Needed: the arm that turns a motor's torque into the pull of a rod, which moves a robot's forearm. Datum: drive axis, mm.

- Drive: a hub on the inner side, 28 across, M3 threads on a 20 circle at 45° to the crank's line, on an 8 mm shaft that passes through.
- Outer side: a bearing's inner ring, 8 bore and 10 outside, must bear on the crank's face round the shaft. Beyond it a plate turns 1.46 from that face.
- Rod: swings on a stud at radius 35, its mid-plane 3 from the crank's inner face. The stud is 5.04 in diameter where it is pressed in, and has a flat head 9 across and 0.7 high, on the outer side.
- Load: 4 N m peak; the rod then pulls up to 200 N.
- Quantity: 20 a year, indoors.

The crank is flat, so I cut it by laser from 3.04 mm 6061-T6, then ream and countersink it in one jig.

The rod pulls 4.5 mm off the plate's mid-plane, so bending across the thickness governs. Across the stud's hole 9.4 mm of width is left: 200 x 4.5 over a section modulus of 14.5 mm³ is about 62 MPa, far below the alloy's yield.

The outline is two circles joined by tangents. R15 covers the hub with 1 mm to spare, and R7 gives the stud's 9 mm head a full seat. The stud's hole is reamed to 5 mm for a 0.04 mm press fit, with a lead-in on the outer side where the stud enters.

The shaft's hole is 8.2 mm, which leaves the bearing ring a land to bear on. The four hub screws are countersunk on the outer face, since a plate turns 1.46 mm away.

The part in OpenSCAD (millimetres):

```openscad
// Crank.

$fn = 96;

CRANK_RADIUS = 35;  // from the drive axis to the stud
PLATE = 3.04;
SCREW_D = 3;
CLEAR = 3.4;
SINK = 2.24;  // ISO 10642 head, times d
LEAD_IN = 0.3;
PIN_D = 5;
SHAFT_D = 8;
HUB_D = 28;
HUB_PCD = 20;
eps = 0.01;

module square_on(pcd) {
    for (k = [0:3])
        rotate(45 + 90 * k)
            translate([pcd / 2, 0, 0])
                children();
}

// A through hole with a 90 degree countersink in the lower face.
module countersunk(r, sink_r) {
    translate([0, 0, -eps]) {
        cylinder(h = PLATE + 2 * eps, r = r);
        cylinder(h = sink_r - r + eps, r1 = sink_r + eps, r2 = r);
    }
}

module sunk_hole() {
    countersunk(CLEAR / 2, SINK * SCREW_D / 2);
}

module seat(d) {
    countersunk(d / 2, d / 2 + LEAD_IN);
}

module crank() {
    difference() {
        linear_extrude(PLATE)
            hull() {
                circle(HUB_D / 2 + 1);
                translate([CRANK_RADIUS, 0])
                    circle(7);
            }
        translate([0, 0, -eps])
            cylinder(h = PLATE + 2 * eps, r = SHAFT_D / 2 + 0.1);
        square_on(HUB_PCD)
            sunk_hole();
        translate([CRANK_RADIUS, 0, 0])
            seat(PIN_D);
    }
}

crank();
```
